A positioner's cradle tilts on two hubs, welded into its side cheeks. One takes the drive shaft and the other a plain bush; both are to be the same piece.

- Datum: the cheek's outer face, measured inward along the tilt axis.
- Cheek: 20 mm plate with a 58.6 mm hole, which a 40 mm slot opens toward the cradle plate above.
- Cradle plate: its underside is 33 mm from the tilt axis, and the hub must clear it.
- Drive shaft: 40 mm, entering 80 mm deep. Its shoulder meets the datum face. Its key is 12 mm wide and 76 mm long and stands 3 mm proud.
- Bush: 40 mm outside, pressed in 20 mm deep from the datum face.
- Torque: 400 N m rated, 800 N m peak, in both directions.
- The two bores must be in line once the cradle is welded.
- Yearly need: 1000.

The key decides the length. At 800 N m it pushes with 800 / 0.02 = 40 kN. Over 76 x 3 mm that is 175 MPa, within the 235 MPa yield of S235. Half the length would double it and crush the keyway, so the hub is 80 mm long and uses the whole shaft.

S235 hollow bar welds to the cheek without preheating and needs little boring. The outer 20 mm is turned to 58 mm to enter the cheek's hole. Behind it the hub is 64 mm across, and the step rests on the cheek's inner face, which sets the depth for welding. It reaches 32 mm from the tilt axis, so it clears the cradle plate by 1 mm.

The 40 mm bore is finished after welding, in line with its partner, and the faces are cut then too. The 12 mm keyway is broached right through. On the plain side it does no harm, because the bush bridges it.

CAD program (CadQuery, mm):

```python
"""Tilt hub. z = 0 is its inner end; the datum, the cheek's outer face, is at z = 80."""

import cadquery as cq

LEAD_IN = 0.5

KEY_40 = (12, 23.3)

PLATE_T = 20
PIVOT_D = 40
TILT_HUB_D = 58
TILT_HUB_L = 80

width, floor = KEY_40
keyway = cq.Workplane("XY").box(floor, width, TILT_HUB_L, centered=(False, True, False))

result = (
    cq.Workplane("XY")
    .circle(64 / 2)
    .extrude(TILT_HUB_L - PLATE_T)
    .edges("%CIRCLE")
    .chamfer(LEAD_IN)
    .faces(">Z")
    .workplane()
    .circle(TILT_HUB_D / 2)
    .extrude(PLATE_T)
    .faces(">Z")
    .edges()
    .chamfer(LEAD_IN)
    .faces(">Z")
    .workplane()
    .hole(PIVOT_D)
    .edges(cq.selectors.RadiusNthSelector(0))
    .chamfer(LEAD_IN)
    .cut(keyway)
)
```
